Job: hold three AAA cells (10.5 mm across, 43.3 to 44.5 mm long) side by side in a toy's belly, open downward, and take the thread for the door's screw.

Datum: the middle cell's axis, with zero lengthwise at the M2.5 door screw, which comes up from below just ahead of the cells. Its thread lies from 2.6 mm under the axis to 0.6 mm above it. The door's boss ends 4.3 mm under the axis.

Contacts are 0.3 mm plates at both ends, 9.8 mm wide for one cell and 20.8 mm for two, at 11 mm pitch. Each has a 3.4 mm tab that points up and is bent over after fitting. The cell springs need 3.8 to 5 mm and push with up to 5 N.

The two torso halves close from the sides. Each has two pockets, 6.2 mm long and 1.7 mm high, from 19.5 to 21.5 mm out, centred 14.6 and 36.6 mm behind the screw, their floors 0.1 mm under the axis. A gearbox lies 9.7 mm above the axis, but one of its screw bosses, right over the door's screw, comes down to 4.4 mm above it. A motor housing lies 57 mm behind the screw. Yearly: 100,000.

The box is a tray with many small guides, so it is moulded in ABS with 1.4 mm walls. The bay is 48.9 mm long: the longest cell, two plates and 3.8 mm for the spring. It is 33.6 mm wide.

Four tabs, 6 by 1.5 mm, reach 21.2 mm out into the torso's pockets. The closing halves trap them, which saves screws.

Each contact slides up between posts and behind lips, and stops 0.8 mm under the roof, clear of the 0.7 mm inside radius. Its tab passes a slot in the roof, where a square shoulder gives it an edge to be bent over. Two 1.2 mm saddles keep the cells in line. Neighbours lie opposite ways round, and a cell put in backwards is charged by the other two and may leak or burst. The roof therefore shows a plus and a minus for each cell: plus toward the screw for the outer two, away from it for the middle one. The marks lie just behind the saddles, where no spring hides them. They are raised by 0.2 mm, which leaves 0.1 mm over a cell that touches its saddles.

A parent will turn the door's screw many times, and a thread in ABS would wear. A boss 7.2 mm across therefore takes a pressed-in brass insert, 3.5 mm wide and 4 mm long. Its seat is 3.2 mm wide, with 2 mm of plastic round it. The insert goes in from above, so the screw pulls it against the floor of its seat. A seat as wide as the insert wouldn't grip it: the screw could turn it or push it up and out, and the door would not be held. With the seat 0.3 mm narrower, the insert bites into the plastic all round.

The model, in CadQuery:

```python
"""Battery box. Z points up and Y to the rear; the cells' axes lie at z = 52.2, and the door's screw at y = -34.6."""

import math
import cadquery as cq

THIN_WALL = 1.4
BOSS_DRAFT = 0.6
CORNER = 0.7
RIB, LEAD = 1.2, 0.4  # ribs, and the lead-in of pins and bores
DOOR_SCREW = -34.6
DOOR_RIBS = (-20, 6)
CAPTIVE_D = 2.5
INSERT, INSERT_SEAT = (3.5, 4), 3.2  # the seat is narrower than the insert, to grip it
INSERT_TOP = 53.2
CELL_D = 10.3
CELL_PITCH = 11
CELL_Z = 52.2
BAY_FRONT, BAY_REAR, BAY_HALF, BAY_RIM, BAY_TOP = -30, 18.9, 16.8, 47.9, 57.8
BAY_TABS, BAY_TAB = (-20, 2), (6, 1.5, 21.2)  # where; width, thickness, reach
STRIP = 0.3
CONTACT_WIDE = 9.8
TAB_WIDE = 3.4
CONTACT_GRIP = 2.6
CONTACT_LIP = (0.7, 1.3)
MARK = (1.8, 0.4, 0.2)  # a plus or minus: half its length, half its stroke, and its height
RUN = 0.2


def post(at, d, z0, z1, draft=0.0):
    """A round boss or hole, d across at z0, that widens by the draft on its way to z1."""
    if not draft:
        return cq.Workplane("XY", origin=(*at, z0)).circle(d / 2).extrude(z1 - z0)
    long = abs(z1 - z0)
    end = d / 2 + long * math.tan(math.radians(draft))
    return cq.Workplane(obj=cq.Solid.makeCone(d / 2, end, long, cq.Vector(*at, z0), cq.Vector(0, 0, z1 - z0)))


def block(xs, ys, z0, z1, draft=0.0):
    """A rib or slot over xs and ys at z0, that widens by the draft on its way to z1."""
    (x0, x1), (y0, y1), grow = sorted(xs), sorted(ys), abs(z1 - z0) * math.tan(math.radians(draft))
    base = cq.Workplane("XY", origin=((x0 + x1) / 2, (y0 + y1) / 2, z0)).rect(x1 - x0, y1 - y0)
    if not draft:
        return base.extrude(z1 - z0)
    return base.workplane(offset=z1 - z0).rect(x1 - x0 + 2 * grow, y1 - y0 + 2 * grow).loft(ruled=True)


def mouth(at, d, z, lead):
    """The chamfer of a hole that opens at z; lead points into the hole."""
    return post(at, d - 0.2, z + lead + math.copysign(0.1, lead), z - math.copysign(0.02, lead), 45)


BAY_ROOF, CONTACT_STOP = BAY_TOP + THIN_WALL, CORNER + 0.1
CONTACT_PLACES = {"tag": ((-CELL_PITCH, BAY_FRONT), (CELL_PITCH, BAY_REAR)), "bridge": ((-CELL_PITCH / 2, BAY_REAR), (CELL_PITCH / 2, BAY_FRONT))}

wide, thick, reach = BAY_TAB
middle, long, boss = (BAY_FRONT + BAY_REAR) / 2, BAY_REAR - BAY_FRONT, (0, DOOR_SCREW)
room = block((-BAY_HALF, BAY_HALF), (BAY_FRONT, BAY_REAR), BAY_TOP, BAY_RIM - 1, BOSS_DRAFT)
room = room.edges("not <Z").fillet(CORNER)
# The contacts slide in between posts and behind their lips, up to a stop below the roof's radius
gap, (lap, lip) = CELL_PITCH - CONTACT_WIDE, CONTACT_LIP
for y, way in ((BAY_FRONT, 1), (BAY_REAR, -1)):
    for x in (-1.5 * CELL_PITCH, -way * CELL_PITCH / 2, 1.5 * CELL_PITCH):
        for across, start, deep in (
            (gap - RUN, -1, CONTACT_GRIP),
            (gap + 2 * lap, STRIP + 0.05, CONTACT_GRIP),
            (gap + 2 * lap, -1, CONTACT_STOP),
        ):
            room = room.cut(block((x - across / 2, x + across / 2), (y + way * start, y + way * lip), BAY_ROOF, BAY_TOP - deep))

outline = (
    cq.Sketch()
    .rect(2 * (BAY_HALF + THIN_WALL), long + 2 * THIN_WALL)
    .vertices()
    .fillet(CORNER + THIN_WALL + 0.3)
)
plan = cq.Workplane("XY", origin=(0, middle, CELL_Z))
box = (
    plan.placeSketch(outline)
    .extrude(BAY_ROOF - CELL_Z, taper=1)
    .faces(">Z")
    .edges()
    .fillet(CORNER + THIN_WALL)
    .union(plan.placeSketch(outline).extrude(BAY_RIM - CELL_Z, taper=1))
)
for x, y in sum(CONTACT_PLACES.values(), ()):  # square shoulders, over which the contacts' tabs are bent
    out = THIN_WALL - 0.2
    box = box.union(block((x - TAB_WIDE / 2 - 0.6, x + TAB_WIDE / 2 + 0.6), (y - out, y + out), BAY_ROOF, BAY_TOP - CORNER, BOSS_DRAFT))
for z in (BAY_RIM, INSERT_TOP):
    box = box.union(post(boss, 2 * INSERT[0] + 0.2, CELL_Z, z, -1))
for y in BAY_TABS:
    box = box.union(block((-reach, reach), (y - wide / 2, y + wide / 2), CELL_Z, CELL_Z + thick))
box = box.cut(room)

for y in DOOR_RIBS:  # saddles for the cells
    saddle = block((-BAY_HALF - 0.2, BAY_HALF + 0.2), (y - RIB / 2, y + RIB / 2), CELL_Z + 2, BAY_TOP, BOSS_DRAFT)
    cells = (
        cq.Workplane("XZ", origin=(0, y + RIB, CELL_Z))
        .pushPoints([(k * CELL_PITCH, 0) for k in (-1, 0, 1)])
        .circle((CELL_D + 0.3) / 2)
        .extrude(2 * RIB)
    )
    box = box.union(saddle.cut(cells))

arm, stroke, high = MARK
for k in (-1, 0, 1):  # a plus and a minus on the roof for each cell, behind the saddles, where no spring hides them
    x, (minus, plus) = k * CELL_PITCH, DOOR_RIBS if k == 0 else DOOR_RIBS[::-1]
    for y, a, b in ((minus, arm, stroke), (plus, arm, stroke), (plus, stroke, arm)):
        box = box.union(block((x - a, x + a), (y + 3 - b, y + 3 + b), BAY_TOP - high, BAY_TOP + 0.2))

for x, y in sum(CONTACT_PLACES.values(), ()):  # slots for their tabs, with room for the bend
    xs, ys = (x - TAB_WIDE / 2 - 0.2, x + TAB_WIDE / 2 + 0.2), (y, y + math.copysign(1, middle - y))
    box = box.cut(block(xs, ys, BAY_TOP - 1, BAY_ROOF + 1)).cut(block(xs, ys, BAY_ROOF - 0.2, BAY_ROOF + 0.1, 45))

result = (
    box.cut(post(boss, INSERT_SEAT, INSERT_TOP - INSERT[1], INSERT_TOP))
    .cut(post(boss, CAPTIVE_D + 0.3, BAY_RIM, INSERT_TOP))
    .cut(mouth(boss, CAPTIVE_D + 0.3, BAY_RIM, LEAD))
)
```
